At each end of a rail track, a stop must catch a shuttle that overruns. The loaded shuttle weighs 75 kg and arrives at 188 mm/s, and its motor can go on pushing with 450 N. Measured from the front rail's outer face and the ground, the shuttle strikes with the end of a 30 mm square member centred 37.5 mm out and 95 mm up. A rubber buffer, 25 mm across and 20 mm long with an M6 stud, takes the blow. The rail offers two slots for M8 bolts, 15 mm long and 9 mm high, with their centres 40 mm apart and 47 mm up. One design must serve the left and the right end outdoors, at 400 pieces a year.

A channel gives a web for the rail and a flange square to the blow. Both flanges have the buffer's hole, so the same piece fits either end. It is laser-cut from 5 mm S235, bent twice and zinc plated against rain.

The flanges are 55 mm deep and end 110 mm above the ground. The buffer reaches 50 mm out and 107.5 mm up, so it rests wholly on steel. The 90 mm width leaves room for the stud's nut inside.

The blow carries 0.5 x 75 x 0.188² = 1.3 J, which the buffer softens; its peak force is to be tested. With the motor's 450 N at 37.5 mm, the flange bends 27.5 mm from the end of its radius: 12.4 N m. The push enters near the top edge, so not all of the 82 mm shares it. Spread at 45 degrees from the buffer, it takes 55 mm. Over a section 55 x 5 mm that is about 54 MPa, far below the 235 MPa at which S235 yields. The push is also 48 mm above the bolts. This loads each of them with 450 x 48 / 40 = 540 N up or down, which is little for M8. Along the slots only the bolts' grip holds the stop. With the 225 N that each takes there, the load is 585 N, which needs 585 / 0.15 = 3.9 kN of clamping; a tightened M8 gives over twice that.

The model, in build123d:

```python
"""End stop. A channel on the back of the front rail; either flange takes the buffer that the front member meets."""

import math
from build123d import *

CLEAR = {3: 3.4, 4: 4.5, 5: 5.5, 6: 6.6, 8: 9}  # clearance holes
PROFILE = 30
HALF = PROFILE / 2
GAUGE = 410
RAIL_W = 45
RAIL_BACK = GAUGE / 2 + RAIL_W / 2
STOP_W = 90
STOP_OUT = 55
STOP_T = 5
STOP_Z = (28, 110)
STOP_BOLT = 20
RAIL_SLOT_Z = 47
DECK = 110  # top of the shuttle's square member, above the ground
FRAME_Z = DECK - HALF
FRAME_W = 500
FRAME_IN = FRAME_W / 2
X, Y, Z = Vector(1, 0, 0), Vector(0, 1, 0), Vector(0, 0, 1)
SKETCH_PLANES = {"x": (Plane.YZ, X), "y": (Plane.XZ, Y), "z": (Plane.XY, Z)}


def outline(*corners):
    """A closed sketch through corners (u, v), or (u, v, radius) where one is rounded."""
    points, runs = [Vector(*c[:2]) for c in corners], []
    for k, (corner, p) in enumerate(zip(corners, points)):
        if len(corner) < 3:
            runs.append([p])
            continue
        a, b = (points[k - 1] - p).normalized(), (points[(k + 1) % len(points)] - p).normalized()
        half, r = math.acos(a.dot(b)) / 2, corner[2]
        runs.append([p + a * (r / math.tan(half)), p + (a + b).normalized() * (r / math.sin(half) - r), p + b * (r / math.tan(half))])
    edges = [Edge.make_three_point_arc(*run) for run in runs if len(run) == 3]
    edges += [Edge.make_line(a[-1], b[0]) for a, b in zip(runs, runs[1:] + runs[:1]) if (a[-1] - b[0]).length > 1e-6]
    return Face(Wire(edges))


def bent(t, *corners):
    """The section of a bent sheet that lies to the left of a line. Inside radii are t, or a corner's third number."""
    points = [Vector(*c[:2]) for c in corners]
    left = [Z.cross((b - a).normalized()) for a, b in zip(points, points[1:])]
    line, back = [corners[0]], [tuple(points[0] + left[0] * t)[:2]]
    for corner, p, a, b in zip(corners[1:], points[1:], left, left[1:]):
        r, outer = corner[2] if len(corner) > 2 else t, a.cross(b).Z > 0
        line.append((p.X, p.Y, r + t * outer))
        back.append((*tuple(p + (a + b) * (t / (1 + a.dot(b))))[:2], r + t * (not outer)))
    return outline(*line, corners[-1], tuple(points[-1] + left[-1] * t)[:2], *back[::-1])


def circles(d, *spots):
    with BuildSketch() as sketch, Locations(*(spots or [(0, 0)])):
        Circle(d / 2)
    return sketch.sketch


def pad(axis, sketch, start, end, mode=Mode.ADD):
    """Extrudes a sketch along an axis; it is drawn in the two other coordinates, in their order."""
    plane, way = SKETCH_PLANES[axis]
    extrude(Pos(way * min(start, end)) * (plane * sketch), abs(end - start), dir=way, mode=mode)


def cut(axis, sketch, start, end):
    pad(axis, sketch, start, end, Mode.SUBTRACT)


w = STOP_W / 2
with BuildPart() as stop:
    pad("z", bent(STOP_T, (w, -STOP_OUT), (w, 0), (-w, 0), (-w, -STOP_OUT)), *STOP_Z)
    cut("y", circles(CLEAR[8], (-STOP_BOLT, RAIL_SLOT_Z), (STOP_BOLT, RAIL_SLOT_Z)), -STOP_T, 0)
    cut("x", circles(CLEAR[6], (RAIL_BACK - FRAME_IN - HALF, FRAME_Z)), -w, w)

result = stop.part
```
